The deck is the floor of the recess round our osmometer's sample well. It must keep a 2 mL spill away from the electrics below, and is wiped with 70% ethanol.

Datum: well axis and deck underside; x rearward, z up, in mm.

- Two support walls: M3 countersunk screws at x -33 and 60, y ±40.5.
- Chamber mouth: 29 across, top at z 4.5. A foam ring seals it to the deck's underside. The well below it overflows into the fluid bottle.
- Housing: underside at z 5, with an opening from x -35 to 108, y ±31. A foam strip, 4.5 wide and 4 thick, runs round the opening and should be squeezed to about 2.7.
- Lift columns: 12.6 across, at x 85, y ±15, sliding vertically. No spill may reach their passages.
- Head: comes to rest on the deck at z 32 with 7 N. Its shell, 53 wide inside, reaches down to z 29.

800 instruments a year, one deck each.

A spill must find no joint, so plate and column boss are one piece. It is cast in polyurethane and painted; 800 a year hardly pays for an injection mould. Every hole and groove runs along the draw, so a two-part tool is enough.

The plate is 4 mm thick. Inside the housing's opening about 7,000 mm² is free, so 2 mL spread evenly would stand 2,000 / 7,000 = 0.3 mm deep. But water doesn't spread so thin on paint: it stands 2 to 3 mm deep, so a spill beside the well can run over the mouth's 0.5 mm lip. It then leaves by the well's overflow to the bottle, away from the electrics.

The columns pass through a boss that rises 28 mm above the plate, far above any puddle. Its top at z 32 is also the head's stop. The 15.5 mm bores leave 1.45 mm round the columns, which are guided elsewhere and mustn't rub here. The boss tapers by 1.5° a side to leave the tool, and its top fits inside the head's shell.

The foam strip lies in a groove 1.7 mm deep. With the 1 mm gap to the housing, that gives it 2.7 mm. The screws sit outside this seal, where spills don't reach them.

CAD program (CadQuery, mm):

```python
"""Deck."""

import cadquery as cq

LOOSE = {3: 4, 4: 5.2, 5: 6.5}  # screw holes that lie across bends or meet a casting


def grid(xs, ys):
    return [(x, y) for x in xs for y in ys]


def pair(half):
    return -half, half


DECK_OPENING = (-35, 108, 31)  # from, to and half width, about the well
SHEET = 2
FLANGE_HOLE = 12
DECK_Z, DECK_T, DECK_HALF, DECK_ENDS = 212, 4, 48, (-45, 117)
SEAL_W, SEAL_T, SEAL_SUNK = 4.5, 4, 1.7
MOUTH_D = 29
FINS = 26
FIN_T = 1
FIN_PITCH = 4
STAGE_HALF = ((FINS - 1) * FIN_PITCH + FIN_T) / 2
CHEEK_SCREWS = grid((-33, 60), pair(STAGE_HALF + SHEET - FLANGE_HOLE))
COLUMN_X = 85
COLUMN_YS = pair(15)
BOSS_SIZE, BOSS_BORE = (23.5, 53), 15.5
HEAD_Z = 244


def pad(x, size, height, r):
    return (
        cq.Workplane("XY")
        .box(*size, height, centered=(True, True, False))
        .edges("|Z")
        .fillet(r)
        .translate((x, 0, 0))
    )


def grown(size, by):
    return size[0] + by, size[1] + by


def make_deck_seal():
    """Shuts the gap between deck and housing, so that spills stay in the recess."""
    front, back, half = DECK_OPENING
    outer, inner = (
        pad((front + back) / 2, grown((back - front, 2 * half), 2 * by), SEAL_T, 1 + by)
        for by in (0.5 + SEAL_W, 0.5)
    )
    return outer.cut(inner)


boss = (
    cq.Workplane("XY", origin=(COLUMN_X, 0, DECK_T))
    .placeSketch(cq.Sketch().rect(*BOSS_SIZE).vertices().fillet(2))
    .extrude(HEAD_Z - DECK_Z - DECK_T, taper=1.5)
)

result = (
    pad(sum(DECK_ENDS) / 2, (DECK_ENDS[1] - DECK_ENDS[0], 2 * DECK_HALF), DECK_T, 4)
    .union(boss)
    .cut(make_deck_seal().translate((0, 0, DECK_T - SEAL_SUNK)))
    .copyWorkplane(cq.Workplane("XY"))
    .pushPoints(grid([COLUMN_X], COLUMN_YS))
    .circle(BOSS_BORE / 2)
    .cutThruAll()
    .copyWorkplane(cq.Workplane("XY"))
    .circle((MOUTH_D + 1) / 2)
    .cutThruAll()
    .copyWorkplane(cq.Workplane("XY", origin=(0, 0, DECK_T)))
    .pushPoints(CHEEK_SCREWS)
    .cskHole(LOOSE[3], 2 * 3.36, 90)
)
```
